- The fixed link of a thumb-moving linkage: it carries two pivots and the outer bearing of the motor's crank.
- Datum: first pivot at (0, 0). Second pivot at (25, 0). Crank axis at (31, -13).
- Each pivot has two flanged bushes, one from each side: barrel 4.08 mm across and 2.45 mm long, flange 0.5 mm thick. Moving plates run on both sides, 6.2 mm apart.
- Crank bearing: 6 mm outside, 2.5 mm wide, flanged.
- A sensor board is screwed on by M2 screws at (39, -13) and (31, -21).
- It stands on a wall at y = -25, through which M2 screws come at x = 14 and x = 38.
- At a motor stall the crank's rod pulls with 32 N.
- Indoors. Ten a year.

All three axes must stay parallel and in place, so I mill the frame from one acetal plate and cut the seats in one set-up. Acetal holds a press fit and takes M2 threads directly, and 32 N is a small load for it.

The thickness follows from the plates: 5 mm plus two 0.5 mm flanges makes 6 mm in a gap of 6.2. The bush seats are 4 mm. The bearing seat is 5.97 mm, which grips the 6 mm ring.

Two feet reach down to the wall. The front one is 7 mm wide; the rear one is 14 mm wide, because it stands under the bearing and a board screw as well. Both are tapped 6.5 mm deep. An arch between them takes out idle material. It leaves about 1.8 mm beside the front thread, and the 5 mm plate leaves only 1.5 mm between either thread and each face, so both screws should be tightened gently.

CAD program (OpenSCAD, mm):

```openscad
// Thumb frame.

$fn = 96;
eps = 0.01;

M2 = 2;
LEAD_IN = 0.3;
ROOT_SPAN = 25;
FRAME_T = 5;
BAR_R = 3.5;
BUSH_SEAT = 4;
FRAME_LEG = 7;
FRAME_CORNER = 1;
FRAME_FILLET = 3.5;
FOOT_THREAD = 6.5;
BEARING_D = 6;
FRAME_BEARING_SEAT = BEARING_D - 0.03;
SENSOR_HOLE = 8;
THUMB_SHAFT = [31, -13];
THUMB_FOOT = -25;
THUMB_FOOT_SCREWS = [14, 38];
THUMB_ARCH = [20, -8];

x = THUMB_SHAFT[0];
y = THUMB_SHAFT[1];
sole = THUMB_FOOT + FRAME_CORNER;
half = FRAME_LEG / 2 - FRAME_CORNER;

// outline: [x, y, r]
wheels = [
    [0, 0, BAR_R],
    [THUMB_FOOT_SCREWS[0] - half, sole, FRAME_CORNER],
    [THUMB_FOOT_SCREWS[0] + half, sole, FRAME_CORNER],
    [THUMB_ARCH[0], THUMB_ARCH[1], -FRAME_FILLET - 1],
    [x - half, sole, FRAME_CORNER],
    [THUMB_FOOT_SCREWS[1] + half, sole, FRAME_CORNER],
    [x + SENSOR_HOLE, y, BAR_R],
    [ROOT_SPAN, 0, BAR_R]
];
pivots = [[0, 0], [ROOT_SPAN, 0]];
board_holes = [[x + SENSOR_HOLE, y], [x, y - SENSOR_HOLE]];

function polar(radius, angle) = radius * [cos(angle), sin(angle)];

function heading(v) = atan2(v[1], v[0]);

function turn(angle) = ((angle % 360) + 360) % 360;

// The heading of the straight run from wheel a to wheel b; it turns left round a positive r.
function belt(a, b) =
    let (span = [b[0] - a[0], b[1] - a[1]])
    heading(span) + asin((a[2] - b[2]) / norm(span));

// The angle through which a belt turns on a wheel.
function wrap(r, before, after) = r > 0 ? turn(after - before) : -turn(before - after);

// A face bounded by arcs on the wheels and the tangents between them.
module outline(wheels) {
    n = len(wheels);
    polygon([
        for (i = [0 : n - 1])
            let (
                w = wheels[i],
                before = belt(wheels[(i + n - 1) % n], w),
                after = belt(w, wheels[(i + 1) % n]),
                angle = wrap(w[2], before, after),
                steps = max(2, ceil(abs(angle) * $fn / 360))
            )
            for (k = [0 : steps])
                [w[0], w[1]] + polar(w[2], before - 90 + angle * k / steps)
    ]);
}

// A through hole's room.
module hole(d) {
    cylinder(d = d, h = FRAME_T + 2 * eps, center = true);
}

// Chamfers both mouths of a hole.
module lead_in(d, width = LEAD_IN) {
    for (side = [0, 1])
        mirror([0, 0, side])
            translate([0, 0, FRAME_T / 2 - width])
                cylinder(r1 = d / 2, r2 = d / 2 + width + eps, h = width + eps);
}

difference() {
    linear_extrude(FRAME_T, center = true)
        outline(wheels);

    for (p = pivots)
        translate(p) {
            hole(BUSH_SEAT);
            lead_in(BUSH_SEAT);
        }

    translate(THUMB_SHAFT) {
        hole(FRAME_BEARING_SEAT);
        lead_in(FRAME_BEARING_SEAT);
    }

    for (p = board_holes)
        translate(p)
            hole(M2);

    for (screw = THUMB_FOOT_SCREWS)
        translate([screw, THUMB_FOOT - eps, 0])
            rotate([-90, 0, 0])
                cylinder(d = M2, h = FOOT_THREAD + eps);
}
```
